This is the front wall of a robot's torso frame. It ties two side plates together, 120 mm apart, and carries the electronics. Heights are from the hip axis, widths from the mid-plane.

- Side plates: M4 clearance holes at heights -24, 50 and 156, 4 mm ahead of your rear face.
- In front: a 620 g computer on M4 screws at ±50, heights 34 and 100; a camera bracket with M3 threads at ±25, height -44; four M2.5 cover spacers at ±50, heights 124.5 and -14.5.
- Behind: a controller with M3 threads at (-44, -24) and (44, 2); a battery socket with M3 threads at ±16, height 154; two foam pads, 16 × 32, at ±36, height 156, each pushing forward with about 30 N.

The computer's cables run to the rear within ±20, between heights 32 and 87. We need 1,000 a year, for dry rooms.

The wall has to hold many threads and brace the frame, while its loads are small. A flat plate of 6061 does that: laser cut, then drilled and tapped in a jig. It is 120 wide and runs from -56 to 176, which takes in every fixing and the foam pads.

The side plates' screws set the thickness. They enter the edge, and 8 mm leaves 2 mm of metal on each side of an M4 thread.

The computer and the cover spacers screw into tapped holes. The controller, socket and camera bracket have threads of their own, so they get clearance holes and screws from the other side.

A window of 52 × 76 lets the computer's cables through. Two more, 76 × 30 and 64 × 38, lie where nothing is fixed. Together the three save about 180 g. The upper one stops at 138, which leaves the foam pads, from 140 up, a full backing.

The part in build123d (millimetres):

```python
"""Bulkhead."""

from collections import namedtuple
from build123d import *

PITCHES = {2.5: 0.45, 3: 0.5, 4: 0.7, 5: 0.8, 16: 1}
CLEARANCE = {2.5: 2.9, 3: 3.4, 4: 4.5, 5: 5.5}
HEAD_ROOM = {2.5: 5, 3: 6, 4: 7.5, 5: 9}
FACE_SCREWS = [(y, z) for y in (-50, 50) for z in (124.5, -14.5)]
FRAME_T = 8
FRAME_Y = 60
BULKHEAD_Z = (-56, 176)
BULKHEAD_SCREWS = (-24, 50, 156)
COMPUTER_SCREWS = [(y, z) for y in (-50, 50) for z in (34, 100)]
CONTROLLER_SCREWS = [(-44, -24), (44, 2)]
SOCKET_Z, SOCKET_SCREWS, BRACKET_SCREWS = 154, (-16, 16), [(-25, -44), (25, -44)]
X, Y, Z = Vector(1, 0, 0), Vector(0, 1, 0), Vector(0, 0, 1)


def facing(at, way):
    """The place at a point whose z points that way."""
    return Plane(origin=at, z_dir=way).location


def outline(points):
    """A face from its corners (u, v); (u, v, r) is rounded, and ("arc", u, v) bends that side through a point."""
    edges, corners = [], [k for k, p in enumerate(points) if p[0] != "arc"]
    for k, after in zip(corners, corners[1:] + corners[:1]):
        via = points[(k + 1) % len(points)]
        ends = points[k][:2], points[after][:2]
        edges.append(Edge.make_three_point_arc(ends[0], via[1:], ends[1]) if via[0] == "arc" else Edge.make_line(*ends))
    face = Face(Wire(edges))
    for u, v, r in (p for p in points if p[0] != "arc" and len(p) == 3):
        face = face.fillet_2d(r, [face.vertices().sort_by_distance((u, v, 0))[0]])
    return face


def turned(profile, at=(0, 0, 0), way=Z):
    """A profile of (radius, height) turned about an axis."""
    return Solid.revolve(Plane.XZ * outline(profile), 360, Axis.Z).moved(facing(at, way))


def rectangle(u, v, r=0.0):
    return outline([(a, b, r) if r else (a, b) for a, b in ((u[0], v[0]), (u[1], v[0]), (u[1], v[1]), (u[0], v[1]))])


Hole = namedtuple("Hole", "at way d depth tap through bore sink ream point", defaults=(False, True, None, 0, False, 0.18))


def tapped(points, way, m, depth, through=False):
    return [Hole(Vector(p), Vector(way), m, depth, True, through) for p in points]


def drilled(points, way, d, depth, **more):
    return [Hole(Vector(p), Vector(way), d, depth, **more) for p in points]


def for_screw(points, way, m, depth, head=0, sunk=False):
    """Clearance holes, with the head let in so deep or countersunk."""
    return drilled(points, way, CLEARANCE[m], depth, bore=(HEAD_ROOM[m], head) if head else None, sink=2.24 * m if sunk else 0)


def cutters(holes, above=0.6):
    """What the drills, taps and counterbores take away."""
    bodies = []
    for h in holes:
        r, core = h.d / 2, (h.d - PITCHES[h.d] * h.tap) / 2 if h.tap else h.d / 2
        mouth = [(r, -above)]
        if h.bore:
            mouth = [(h.bore[0] / 2, -above), (h.bore[0] / 2, h.bore[1]), (r, h.bore[1])]
        elif h.sink:
            mouth = [(h.sink / 2 + above, -above), (r, h.sink / 2 - r)]
        end = [(r, h.depth + 0.6), (0, h.depth + 0.6)]
        if not h.through:
            full = h.depth + (2 * PITCHES[h.d] if h.tap else 0)
            end = [(r, h.depth), *([(core, h.depth), (core, full)] if h.tap else []), (0, full + 2 * h.point * core)]
        bodies.append(turned([(0, -above), *mouth, *end], h.at, h.way))
    return bodies


def round_x(points, x):
    """Points (y, z) on a plane across x."""
    return [(x, y, z) for y, z in points]


def plate(edge, windows, plane, holes):
    """A frame plate: its outline, less windows, drawn out and drilled."""
    with BuildPart() as part:
        with BuildSketch(plane):
            add(edge)
            for window in windows:
                add(window, mode=Mode.SUBTRACT)
        extrude(amount=FRAME_T)
        add(cutters(holes), mode=Mode.SUBTRACT)
    return part.part


def bulkhead_flat():
    return rectangle((-FRAME_Y, FRAME_Y), BULKHEAD_Z, 2), [rectangle((-26, 26), (22, 98), 8), rectangle((-38, 38), (108, 138), 8), rectangle((-32, 32), (-36, 2), 8)]


SOCKET_POINTS = [(y, SOCKET_Z) for y in SOCKET_SCREWS]


def bulkhead_holes():
    """x = 0 is its rear face."""
    return ([h for way in (-1, 1) for h in tapped([(FRAME_T / 2, way * FRAME_Y, z) for z in BULKHEAD_SCREWS], -way * Y, 4, 9.2)] + tapped(round_x(FACE_SCREWS, 0), X, 2.5, FRAME_T, True)
            + tapped(round_x(COMPUTER_SCREWS, 0), X, 4, FRAME_T, True) + for_screw(round_x(CONTROLLER_SCREWS + SOCKET_POINTS + BRACKET_SCREWS, 0), X, 3, FRAME_T))


result = plate(*bulkhead_flat(), Plane.YZ, bulkhead_holes())
```
